We need the foot on which one end of a vacuum lifting beam stands when it is off the crane.

- Datum: the point on the floor below the main beam's centre line; x across the beam, z up.
- A square post, 30 × 30 × 2.5 tube, is welded on top of the foot at x 65. It is open at its lower end and goes through wet finishing baths together with the foot.
- The foot carries up to 760 N, or 1040 N if the beam lands on it alone. The weight may lean 120 mm to either side of the datum without tipping the beam.
- With the beam rocked onto one end of the foot, nothing may bend for good.
- Concrete floor, often damp.
- 60 a year.

The post stands 65 mm to one side, but the weight hangs over the datum, so the foot is centred on the datum and not on the post. At 300 mm long it reaches 150 mm each way, beyond the 120 mm of lean.

I use the same 30 × 30 × 2.5 tube as the post, in S235, so the two weld wall to wall. The worst case is all 1040 N on the far end, 200 mm from the post's near face: 208 N·m. On a section modulus of about 2100 mm³ that is 99 MPa, well below yield.

The weld would close the post's lower end and trap acid and zinc when the stand is galvanised. A 12 mm hole through the foot's top wall at x 65 drains the post into the foot, whose ends are open.

That makes one saw length and one drilled hole.

CAD program (CadQuery, mm):

```python
"""Stand foot. Origin on the tube's axis, 15 mm above the datum on the floor."""

import cadquery as cq

SLEEVE = (90, 110, 4, 8)
POST = (30, 30, 2.5, 5)
GUIDE = (40, 40, 4, 8)
STAND_X = (SLEEVE[0] + GUIDE[0]) / 2
FOOT_LENGTH = 300
FOOT_DRAIN = 12  # drains the post in the zinc bath

width, height, wall, radius = POST

bore = (
    cq.Workplane("XY")
    .box(FOOT_LENGTH, width - 2 * wall, height - 2 * wall)
    .edges("|X")
    .fillet(radius - wall)
)
drain = cq.Workplane("XY").center(STAND_X, 0).circle(FOOT_DRAIN / 2).extrude(height)

foot = (
    cq.Workplane("XY")
    .box(FOOT_LENGTH, width, height)
    .edges("|X")
    .fillet(radius)
    .cut(bore)
    .cut(drain)
)

result = foot
```
